Ten a year of a carrier for the electronics in a tube whose bore may be as small as 99.5 mm; its top lies at the tube's axis. Measured forward from the rear ring, which holds it by M3 screws at ±37 and ±45.5 mm, a front ring is screwed on at 232 mm by two more at ±17. On top sit two boards, 66 x 72 and 82 x 72 mm, centred at 196 and 113 mm, with holes 4 mm in from their edges, and two heat sinks at 47 mm, 29.5 either side, each with two M3 screws 20 mm apart lengthwise. Below hangs a 480 g battery, 140 x 45 x 34 mm, centred at 107 mm and strapped on, with a 2 mm foam pad above it that keeps it off the carrier's edges and heat. Heat from the sinks must reach the rear ring. Cables have to pass from below to above at the rear, and along both sides at the front.

One flat plate does it all: 6 mm 6061, laser-cut, then drilled and tapped in a jig. The thickness carries the heat, and lets M3 threads run into the plate's ends with 1.5 mm of metal above and below.

The rear is 98 mm wide. The plate's underside lies 6 mm below the axis, where the smallest tube is 98.8 wide, so it still slides in. Further forward it narrows to 76 mm, which leaves nearly 12 mm a side for cables.

A notch 66 mm wide and 27 deep lets cables up at the rear. The two tongues beside it hold two screws each, and nearly all the heat goes through them.

Boards screw into tapped holes, and the sinks are screwed from below. Four slots beside the battery take its two straps. A 32 x 34 mm window lies under the larger board.

The part in build123d (millimetres):

```python
"""Tray.

x runs toward the rear, and the rear ring bears on the end at x = 151. z = 0 is the underside; the top, at z = 6, lies at the tube's axis.
"""

from build123d import *

ARC = "arc"
SIDES = (-1, 1)
CORNERS = [(sx, sy) for sx in SIDES for sy in SIDES]
CLEAR = {2: 2.4, 2.2: 2.6, 2.9: 3.4, 3: 3.4, 3.5: 4, 4: 4.5, 5: 5.5}  # clearance holes, by screw
COARSE = {2: 0.4, 3: 0.5, 4: 0.7, 5: 0.8, 6: 1, 10: 1.5}  # pitches of metric threads
TUBE_FRONT = -144
TUBE_LENGTH = 318
LIP = 6
PISTON = 19
REAR_FACE = TUBE_FRONT + TUBE_LENGTH + LIP
BULKHEAD = 4
TRAY_REAR = REAR_FACE - LIP - PISTON - BULKHEAD
TRAY_LENGTH, TRAY_HALF, TRAY_THICK = 232, (38, 49), 6  # leads pass beside its narrow front
TRAY_FRONT = TRAY_REAR - TRAY_LENGTH
TRAY_SHOULDER_X, TRAY_NOTCH_X, TRAY_NOTCH_HALF = 84, 124, 33  # leads come up through the notch
TRAY_WINDOW_X, TRAY_WINDOW = 14, (32, 34)
TRAY_SCREW_Y = ((17,), (37, 45.5))
BOARD_MARGIN = 4
CONTROL_X, CONTROL_SIZE = -45, (66, 72)  # the smaller board carries a compass, so it stands at the front, away from the heavy leads
POWER_X, POWER_SIZE = 38, (82, 72)
ESC_X = 104
SINK_Y = 29.5
SINK_SCREW_PITCH = 20
BATTERY_SIZE = (140, 45, 34)
STRAP_X = (-14, 74)
STRAP_W = 16
STRAP_SLOT = 5


def outline(corners):
    """The face inside a list of corners."""
    with BuildSketch(mode=Mode.PRIVATE) as sketch:
        with BuildLine():
            for k, a in enumerate(corners):
                b, c = corners[(k + 1) % len(corners)], corners[(k + 2) % len(corners)]
                if b[0] == ARC:
                    ThreePointArc(a[:2], b[1:], c[:2])
                elif a[0] != ARC:
                    Line(a[:2], b[:2])
        make_face()
        for x, y, r in (c for c in corners if len(c) == 3 and c[0] != ARC):
            fillet(sketch.vertices().sort_by_distance((x, y, 0))[0], r)
    face = sketch.face()
    return face if face.normal_at().Z > 0 else -face


def flipped(corners):
    """The same corners on the other side of the x axis."""
    return [(ARC, c[1], -c[2]) if c[0] == ARC else (c[0], -c[1], *c[2:]) for c in reversed(corners)]


def turned(corners):
    """A solid of revolution about z, from corners (r, z)."""
    return Solid.revolve(Plane.XZ * outline(corners), 360, Axis.Z)


def bore(at, along, d, depth, point=True):
    """The room that a drill leaves."""
    tip = depth + 0.3 * d * point
    return Plane(at, z_dir=along) * turned([(0, 0), (d / 2, 0), (d / 2, depth), (0, tip)])


TRAY_THREAD, TRAY_DRILL = 7.5, 9
TRAY_SCREWS = [[(x, s * y) for y in ys for s in SIDES] for x, ys in zip((TRAY_FRONT, TRAY_REAR), TRAY_SCREW_Y)]
TRAY_EDGE_HOLES = [((x, y, TRAY_THICK / 2), (way, 0, 0)) for screws, way in zip(TRAY_SCREWS, (1, -1)) for x, y in screws]


def board_holes(size):
    return [(sx * (size[0] / 2 - BOARD_MARGIN), sy * (size[1] / 2 - BOARD_MARGIN)) for sx, sy in CORNERS]


BOARD_SCREWS = [(middle + x, y) for middle, size in ((CONTROL_X, CONTROL_SIZE), (POWER_X, POWER_SIZE)) for x, y in board_holes(size)]
SINK_SCREWS = [(ESC_X + sx * SINK_SCREW_PITCH / 2, sy * SINK_Y) for sx, sy in CORNERS]

narrow, wide = TRAY_HALF
half = [(TRAY_FRONT, narrow, 2), (TRAY_SHOULDER_X - wide + narrow, narrow), (TRAY_SHOULDER_X, wide, 5), (TRAY_REAR, wide), (TRAY_REAR, TRAY_NOTCH_HALF),
        (TRAY_NOTCH_X, TRAY_NOTCH_HALF, 3)]
with BuildPart() as part:
    with BuildSketch():
        add(outline(half + flipped(half)))
        with Locations((TRAY_WINDOW_X, 0)):
            RectangleRounded(*TRAY_WINDOW, 5, mode=Mode.SUBTRACT)
        with Locations([(x, s * (BATTERY_SIZE[1] + STRAP_SLOT) / 2) for x in STRAP_X for s in SIDES]):
            SlotCenterToCenter(STRAP_W, STRAP_SLOT, mode=Mode.SUBTRACT)
    extrude(amount=TRAY_THICK)
    with Locations(BOARD_SCREWS):
        Hole(3 / 2)  # tapped M3
    with Locations(SINK_SCREWS):
        Hole(CLEAR[3] / 2)
    add([bore(at, way, 3, TRAY_THREAD, False) for at, way in TRAY_EDGE_HOLES], mode=Mode.SUBTRACT)  # tapped M3
    add([bore(at, way, 3 - COARSE[3], TRAY_DRILL) for at, way in TRAY_EDGE_HOLES], mode=Mode.SUBTRACT)

result = part.part
```
